- Houses control electronics on the end wall of an indoor transport platform; IP54 with its door shut.
- Datum: a point on the wall. M8 threads lie on a 680 × 170 mm rectangle round it; a cable window 300 × 50 mm is centred 70 mm below.
- Free wall: 130 mm above and below the datum, 450 mm to each side. Depth up to 220 mm with the door.
- Contents: a 5 mm mounting plate with units up to 115 mm high, plugs and cable bends above them. The largest unit is 220 × 110 mm.
- A flat frame for the door's seal will be welded to the front.
- The heavy connector can carry 400 V mains, so an M6 earth stud will be welded inside the bottom wall, 300 mm from the datum toward the connector and 100 mm out.
- One side takes a heavy connector, with M4 screws on 130 × 38 mm, and a 22.5 mm pressure vent. The other takes two 22.5 mm switches and a socket with M4 screws 100 mm apart. Connector and socket each need a 36 mm opening for their wires.
- 60 a year.

The box is one sheet of 2 mm DC01, which folds cleanly. All four walls come up from the back, and the corner seams are welded shut, so only planned openings need seals. Walls that end with their bends, 4 mm short of each corner, leave a gap of 2.8 mm, too wide to weld well in 2 mm sheet. So each wall is 1.8 mm longer at both ends, above the bend, which closes the gap to 0.3 mm. Only at the foot of each seam, between the bends, a hole up to 2.8 mm wide remains, and the weld fills it.

It measures 820 × 246 mm, inside the free wall. The walls are 173 mm deep. Plate and tallest unit end at 122 mm, which leaves about 50 mm for plugs and cable bends, and there is still room for frame and door within 220 mm.

The back has four 9 mm holes and the same 300 × 50 mm slot as the wall, so one cable seal can close both. The heavy connector sits tilted by 35 degrees.

A 2 mm wall is too thin for good M4 threads, so the connector and the socket get 5.4 mm holes for clinch nuts. Powder coating follows the welding, with the earth stud and the steel round its foot masked, so that the earth lug meets bare metal.

The model, in CadQuery:

```python
"""Cabinet. The corner seams of the cabinet and its door are welded shut; drawn as folded"""

import cadquery as cq

CLEAR = {3: 3.2, 4: 4.5, 5: 5.5, 6: 6.6, 8: 9, 10: 11, 12: 13.5, 16: 17.5, 20: 22}
STOP_HOLE = 22.5
CAB_W = 820
CAB_H = 246
CAB_D = 173
CAB_T = 2
WALL_EXTRA = 1.8  # of each wall past both ends of its bend; leaves 0.3 to weld at the corners
CAB_SCREWS = (680, 170)
CAB_WINDOW = (0, -70, 300, 50)
CLINCH_HOLE = 5.4
PLUG_AT, PLUG_TILT, PLUG_SCREWS, BREATHER_AT = (-48, 80), 35, (130, 38), (82, 118)  # height and depth on the cabinet's side
KEY_SWITCHES, OUTLET_AT, OUTLET_SCREWS = ((75, 85), (75, 125)), (-55, 100), 100


def bend_radius(thick):
    return thick if thick < 3 else 1.5 * thick


bend = bend_radius(CAB_T) + CAB_T
short = bend - WALL_EXTRA  # from a wall's end to the corner


def channel(wide, long):
    """A sheet along y with both of its sides bent up."""
    low = (True, True, False)
    outside = cq.Workplane("XY").box(wide, long, CAB_D, centered=low).edges("|Y and <Z").fillet(bend)
    inside = (
        cq.Workplane("XY", origin=(0, 0, CAB_T))
        .box(wide - 2 * CAB_T, long, CAB_D, centered=low)
        .edges("|Y and <Z")
        .fillet(bend - CAB_T)
    )
    return outside.cut(inside)


def on_side(way, high, deep):
    """A place on the cabinet's +x or -x side."""
    return cq.Workplane(cq.Plane((way * CAB_W / 2, high, deep), (0, 0, -way), (way, 0, 0)))


part = channel(CAB_W, CAB_H - 2 * bend).union(
    channel(CAB_H, CAB_W - 2 * bend).rotate((0, 0, 0), (0, 0, 1), 90)
)

# the walls above their bends
above = cq.Workplane("XY", origin=(0, 0, bend))
part = part.union(
    above.pushPoints([(-(CAB_W - CAB_T) / 2, 0), ((CAB_W - CAB_T) / 2, 0)])
    .box(CAB_T, CAB_H - 2 * short, CAB_D - bend, centered=(True, True, False))
)
above = cq.Workplane("XY", origin=(0, 0, bend))
part = part.union(
    above.pushPoints([(0, -(CAB_H - CAB_T) / 2), (0, (CAB_H - CAB_T) / 2)])
    .box(CAB_W - 2 * short, CAB_T, CAB_D - bend, centered=(True, True, False))
)

floor = cq.Workplane("XY")
part = (
    part.copyWorkplane(floor)
    .pushPoints([CAB_WINDOW[:2]])
    .slot2D(*CAB_WINDOW[2:])
    .cutBlind(CAB_T)
    .copyWorkplane(floor)
    .rarray(*CAB_SCREWS, 2, 2)
    .circle(CLEAR[8] / 2)
    .cutBlind(CAB_T)
)

plug = on_side(1, *PLUG_AT).transformed(rotate=(0, 0, 90 - PLUG_TILT))
outlet = on_side(-1, *OUTLET_AT)
part = (
    part.copyWorkplane(plug)
    .rarray(*PLUG_SCREWS, 2, 2)
    .circle(CLINCH_HOLE / 2)
    .cutBlind(-2 * CAB_T)
    .copyWorkplane(outlet)
    .pushPoints([(0, -OUTLET_SCREWS / 2), (0, OUTLET_SCREWS / 2)])
    .circle(CLINCH_HOLE / 2)
    .cutBlind(-2 * CAB_T)
)

round_holes = [(36, plug), (36, outlet), (STOP_HOLE, on_side(1, *BREATHER_AT))]
round_holes += [(STOP_HOLE, on_side(-1, *at)) for at in KEY_SWITCHES]
for d, place in round_holes:
    part = part.copyWorkplane(place).pushPoints([(0, 0)]).circle(d / 2).cutBlind(-2 * CAB_T)

result = part
```
